A press ram drives two taps through a gear train; this part houses it. Datum: shoe middle; z up from the case's seat. Sizes in mm.

- Seat: pedestal, x −160 to −72. Straps grip a foot 100 wide about y 11, 4 high.
- Room: from x −64 on, y −26 to 48 between strippers, whose corners at x −64 are cut 9 x 45°. Strip, 33 wide about x 18.5, passes 0.5 below, toward −y.
- Shafts: nut (−120, 11), bearing 55 x 13; idlers (−66.95, 13.78), (−36.61, 6.28), (−5.81, 11.56), bearings 16 x 5; spindles (24, 24.5), (14.75, −5.75), bearings 24 x 5. Gears, 77.5, 33.75, 36.25 and 25 across, fill z 39 to 53 between bearings.
- Nut skirt 29, down to z 4, with a grease groove round it at z 19 to 24; 20 screw through it.
- Round each spindle: pitch nut 17, flange 30 x 21, rising to z 34; spring 23.5, z 14 to 32.
- Keeper below: x −4 to 43, y −20 to 38.5, 13 thick; M4 at (2.5, 14), (36.5, 5). Oil mist enters its +x side at y 24.5/−5.75, z 8.75.
- Cover: M8 at (−156.5/−83.5, −25.5/47.5), (−59/45.5, −17/39); 6 mm dowels at (−143/−97, −27.5/49.5), (−44/−10.5, −17/39).
- Stop pin 8, below (−150, 39).
- Thrust 2.3 kN, down and then up; grease each shift; lifted out by hand.
- 12 a year.

Fitters lift this unit out by hand, so the case is aluminium 6061-T6; steel would weigh 2.9 times as much. At 12 a year it is milled from solid. The bearing seats and the cover's dowel holes are bored in one set-up, since they set the gear centres. Anodising protects the rest, with the fits masked.

The outline follows its neighbours: 94 mm wide round the nut, then a 73 mm head that passes between the strippers with 0.5 mm a side. The 4 mm foot is left 100 mm wide for the straps.

From above, a cavity 14 mm deep takes the gears, with the lower bearing seats in its floor. The nut's downward thrust lands on a shoulder between 46 and 55 mm diameter: 2,300 N over 714 mm² is 3.2 MPa.

From below come the keeper's recess and the pockets for springs and pitch nuts. The flange pockets are 30 x 21 mm, so the nuts cannot turn. Mist and grease ports are drilled from upright faces, in reach of a hose or a grease gun.

The model, in CadQuery:

```python
"""Gear case."""

import math
import cadquery as cq


def rect(x0, x1, y0, y1):
    return [(x0, y0), (x1, y0), (x1, y1), (x0, y1)]


def around(at, width, length):
    return rect(at[0] - width / 2, at[0] + width / 2, at[1] - length / 2, at[1] + length / 2)


def polar(radius, angle, at=(0, 0)):
    return at[0] + radius * math.cos(math.radians(angle)), at[1] + radius * math.sin(math.radians(angle))


def heading(a, b):
    return math.degrees(math.atan2(b[1] - a[1], b[0] - a[0]))


def apex(a, b, from_a, from_b):
    """The point to the right of a-b that lies so far from each."""
    base = math.dist(a, b)
    return polar(from_a, heading(a, b) - math.degrees(math.acos((base ** 2 + from_a ** 2 - from_b ** 2) / 2 / base / from_a)), a)


def across(offset, *xs):
    """Places on both sides of the tapping unit's centre line."""
    return [(x, UNIT_Y + side * offset) for x in xs for side in (-1, 1)]


def mirrored(*half):
    """An outline about the tapping unit's centre line, from (x, half width)."""
    return [(x, UNIT_Y - w) for x, w in half] + [(x, UNIT_Y + w) for x, w in reversed(half)]


def station(number, offset=(0, 0)):
    return PILOT_X + offset[0], FIRST_Y - number * FEED + offset[1]


PITCH = {3: 0.5, 4: 0.7, 5: 0.8, 6: 1, 8: 1.25, 12: 1.75, 16: 2}
TAP_DRILL = {3: 2.5, 4: 3.3, 5: 4.2, 6: 5, 8: 6.8, 12: 10.2, 16: 14}
THREAD_DEPTH, SIDE_THREAD = {4: 10, 5: 12, 8: 20}, 8
DOWEL_D = 8
UNIT_DOWEL_D = 6
LEAD_IN, LEAD_IN_L = 1.5, 8  # the flare of each mouth that something slides into
REAM_UNDER = 0.02
SEAT_OVER = 0.01
STRIP_T = 2.5
FEED, FIRST_Y, PILOT_X = 16.75, 125, 24
SMALL = (-9.25, 3.25)  # the M3 hole of the terminal, from its M8 hole
UNIT_Y = 11
STRIPPER_GAP = 74
DRIVE = (-120, UNIT_Y)
CASE_H = 53
FOOT_H = 4
DRIVE_W = 94
FOOT_W = 100
CASE_CORNER = 2.5
NECK_R = 10
HEAD_R = 4
HEAD_W = STRIPPER_GAP - 1
CASE_X0 = DRIVE[0] - DRIVE_W / 2
NECK_X = DRIVE[0] + DRIVE_W / 2
HEAD_X1 = 54


def drive_block(width):
    """Half of the drive housing's outline, its corners cut at 45 degrees."""
    flat = DRIVE_W / 2 - CASE_CORNER
    return [(CASE_X0, flat), (CASE_X0 + width / 2 - flat, width / 2), (NECK_X - width / 2 + flat, width / 2), (NECK_X, flat)]


NECK = [drive_block(HEAD_W)[2], (HEAD_X1, HEAD_W / 2)]
CASE_OUTLINE, FOOT_OUTLINE = (mirrored(*drive_block(w)[:3], *NECK) for w in (DRIVE_W, FOOT_W))
COVER_SCREWS = across(36.5, -156.5, -83.5) + across(28, -59, 45.5)
COVER_DOWELS = across(38.5, -143, -97) + across(28, -44, -10.5)
SKIRT_D = 29
SKIRT_L = 22
SKIRT_ROOM = 0.2
GREASE_Z = 21.5
GEAR_M = 1.25
GEAR_W = 10
GEAR_HUB = 2
MAIN_TEETH = 60
IDLER_TEETH = 25
NUT_BEARING = dict(outer=55, width=13, relief=46)  # 6006
IDLER_BEARING = dict(outer=16, width=5, relief=13)  # 688
PINION_BEARING = dict(outer=24, width=5, relief=21)  # 6802
RING_ROOM = 0.7
CAVITY_H = GEAR_W + 2 * GEAR_HUB
CAVITY_FLOOR = CASE_H - CAVITY_H
TAPS = [dict(at=station(6), teeth=27), dict(at=station(8, SMALL), teeth=18)]
SPINDLES = [tap["at"] for tap in TAPS]
FIRST_IDLER = polar(GEAR_M * (MAIN_TEETH + IDLER_TEETH) / 2, 3, DRIVE)
LAST_IDLER = apex(*SPINDLES, *[GEAR_M * (IDLER_TEETH + tap["teeth"]) / 2 for tap in TAPS])
IDLERS = [FIRST_IDLER, apex(FIRST_IDLER, LAST_IDLER, *[GEAR_M * IDLER_TEETH] * 2), LAST_IDLER]
SHAFTS = [([DRIVE], NUT_BEARING, 80), (IDLERS, IDLER_BEARING, 36),  # with the cavity's diameter
          (SPINDLES[:1], PINION_BEARING, 38), (SPINDLES[1:], PINION_BEARING, 32)]
SPINDLE_Z = 6
NOSE_L = 5.5
KEEPER = rect(-4, 43, -20, 38.5)
KEEPER_T = 13
KEEPER_R = 7
KEEPER_SCREWS = [(2.5, 14), (36.5, 5)]
NUT_POCKET_H = 32
NUT_PASSAGE_D = 18
FLANGE_L = 30
FLANGE_W = 21
FLANGE_R = 6.5
RELIEF_SPRING_HOLE = 25.5
MIST_Z = SPINDLE_Z + NOSE_L / 2
# plane of the face, place on it, thread size, depth
MIST_PORTS = [("YZ", (HEAD_X1, y, MIST_Z), 5, HEAD_X1 - KEEPER[1][0] + 1) for _, y in SPINDLES]
GREASE_PORTS = [("ZX", (DRIVE[0], UNIT_Y + DRIVE_W / 2, GREASE_Z), 6, 35), ("YZ", (HEAD_X1, 9.5, CAVITY_FLOOR + 5), 6, 25)]
PRY_SLOTS, PRY_DEPTH = [around((DRIVE[0], UNIT_Y + DRIVE_W / 2 + 3), 16, 14), around((HEAD_X1 + 3, UNIT_Y), 14, 16)], 2
STOP_PIN, STOP_PIN_L, STOP_PIN_PROUD, TAIL_HOLE_D = (-150, UNIT_Y + 28), 20, 6, 24
STRIP_ROOM = 0.5
GROOVE_X, STRIP_W = 18.5, 33  # the notched strip


def pad(points, z0, z1):
    return cq.Workplane(origin=(0, 0, z0)).polyline(points).close().extrude(z1 - z0)


def rounded_pad(points, radius, z0, z1):
    return pad(points, z0, z1).edges("|Z").fillet(radius)


def housing(points, z0, z1):
    """A slice of the case, rounded at the neck and at the end of the head."""
    return (
        pad(points, z0, z1)
        .edges("|Z").edges(">>X[-2]").fillet(NECK_R)
        .edges("|Z").edges(">X").fillet(HEAD_R)
    )


def holes(places, d, z0, z1):
    return cq.Workplane(origin=(0, 0, z0)).pushPoints(places).circle(d / 2).extrude(z1 - z0)


def blind_threads(places, size, z, way=-1):
    """Tapped from z, and drilled three pitches further."""
    return holes(places, size, z, z + way * THREAD_DEPTH[size]).union(
        holes(places, TAP_DRILL[size], z, z + way * (THREAD_DEPTH[size] + 3 * PITCH[size])))


def side_thread(plane, origin, size, depth):
    face = cq.Workplane(plane, origin=origin)
    return face.circle(size / 2).extrude(-SIDE_THREAD).union(
        face.circle(TAP_DRILL[size] / 2).extrude(-depth))


def blind_dowels(places, d, z, depth):
    """Reamed from z for a drive fit, and drilled a little further; a negative depth goes down."""
    return holes(places, d - REAM_UNDER, z, z + depth).union(
        holes(places, d - 0.2, z, z + depth + math.copysign(2, depth)))


def gear_cavity():
    cavity = pad([LAST_IDLER, *SPINDLES[::-1]], CAVITY_FLOOR, CASE_H)
    for places, _, d in SHAFTS:
        for at in places:
            cavity = cavity.union(holes([at], d, CAVITY_FLOOR, CASE_H))
    return cavity


case = housing(FOOT_OUTLINE, 0, FOOT_H).union(housing(CASE_OUTLINE, FOOT_H, CASE_H))
case = case.cut(gear_cavity())
for places, bearing, _ in SHAFTS:
    seat_z = CAVITY_FLOOR - bearing["width"]
    case = case.cut(holes(places, bearing["outer"] + SEAT_OVER, seat_z, CAVITY_FLOOR))
    case = case.cut(holes(places, bearing["relief"], seat_z - RING_ROOM, CAVITY_FLOOR))
case = (
    case
    .cut(holes([DRIVE], SKIRT_D + SKIRT_ROOM, CAVITY_FLOOR - NUT_BEARING["width"] - SKIRT_L - 1, CAVITY_FLOOR))
    .cut(holes([DRIVE], TAIL_HOLE_D, 0, CAVITY_FLOOR))
    .cut(holes(SPINDLES, NUT_PASSAGE_D, 0, CAVITY_FLOOR))
    .cut(holes(SPINDLES, RELIEF_SPRING_HOLE, 0, NUT_POCKET_H))
)
for at in SPINDLES:
    case = case.cut(rounded_pad(around(at, FLANGE_L, FLANGE_W), FLANGE_R, 0, NUT_POCKET_H))
case = case.cut(rounded_pad(KEEPER, KEEPER_R, 0, KEEPER_T))

# the flared mouth of the strip's channel
lead_in = (
    cq.Workplane("XZ", origin=(GROOVE_X, UNIT_Y + HEAD_W / 2, -STRIP_T / 2))
    .rect(STRIP_W + 2 * STRIP_ROOM + 2 * LEAD_IN, STRIP_T + 2 * LEAD_IN)
    .extrude(LEAD_IN_L, taper=heading((0, 0), (LEAD_IN_L, LEAD_IN)))
)
case = case.cut(lead_in)

for pry in PRY_SLOTS:
    case = case.cut(rounded_pad(pry, 3.5, CASE_H - PRY_DEPTH, CASE_H))
for port in MIST_PORTS + GREASE_PORTS:
    case = case.cut(side_thread(*port))
case = (
    case
    .cut(blind_threads(KEEPER_SCREWS, 4, KEEPER_T, 1))
    .cut(blind_threads(COVER_SCREWS, 8, CASE_H))
    .cut(blind_dowels(COVER_DOWELS, UNIT_DOWEL_D, CASE_H, -16))
    .cut(blind_dowels([STOP_PIN], DOWEL_D, 0, STOP_PIN_L - STOP_PIN_PROUD + 1))
)

result = case
```
